The service platform of a stacker crane, nearly 11 m up, has a railing on all sides. On the side with the access gate the railing is cut short, and this part fills the space halfway between handrail and floor there.

Requirements:
- It joins two upright posts of 31.75 mm square tube, 519 mm between centres, and must not stand proud of them on either side.
- Its middle lies 499 mm above the floor; the handrail's middle is 500 mm higher.
- It must hold a person who falls against it: 1 kN at mid-length.
- Painted steel surroundings, indoors; 40 needed a year.

Flush faces and a weld at each end point to the posts' own section: square tube 31.75 × 31.75 × 3.2 in S235. It is sawn square to 487.25 mm, which is 519 less one post's width, and welded between the posts. Square-cut ends need no coping here, as they would on round posts. But only the middle 19 mm of a post's face is flat: the rail's side walls stand over the post's rounded corners, and the weld there must fill a gap that opens from 0.9 to 6.4 mm.

Strength is no problem. With 1 kN in the middle and the ends taken as free to turn, the moment is 1,000 × 487 / 4 = 122 N m. The tube's modulus is 2,780 mm³, so the stress is 44 MPa. A thinner wall would do, but one tube size for posts and rails means one stock length and one weld setting.

CAD program (build123d, mm):

```python
"""Short knee rail."""

from build123d import *

RAILING = (31.75, 31.75, 3.2)
POST_Y = (-889, -40)
HINGE_POST_Y = -370
CUT = Mode.SUBTRACT


def box_section(plane, size):
    width, height, wall = size
    with BuildSketch(plane) as s:
        RectangleRounded(width, height, 2 * wall)
        RectangleRounded(width - 2 * wall, height - 2 * wall, wall, mode=CUT)
    return s.sketch


plane = Plane.XZ
size = RAILING
length = HINGE_POST_Y - POST_Y[0] - RAILING[0]

with BuildPart() as p:
    extrude(box_section(plane, size), length, dir=[abs(v) for v in plane.z_dir])

result = p.part
```
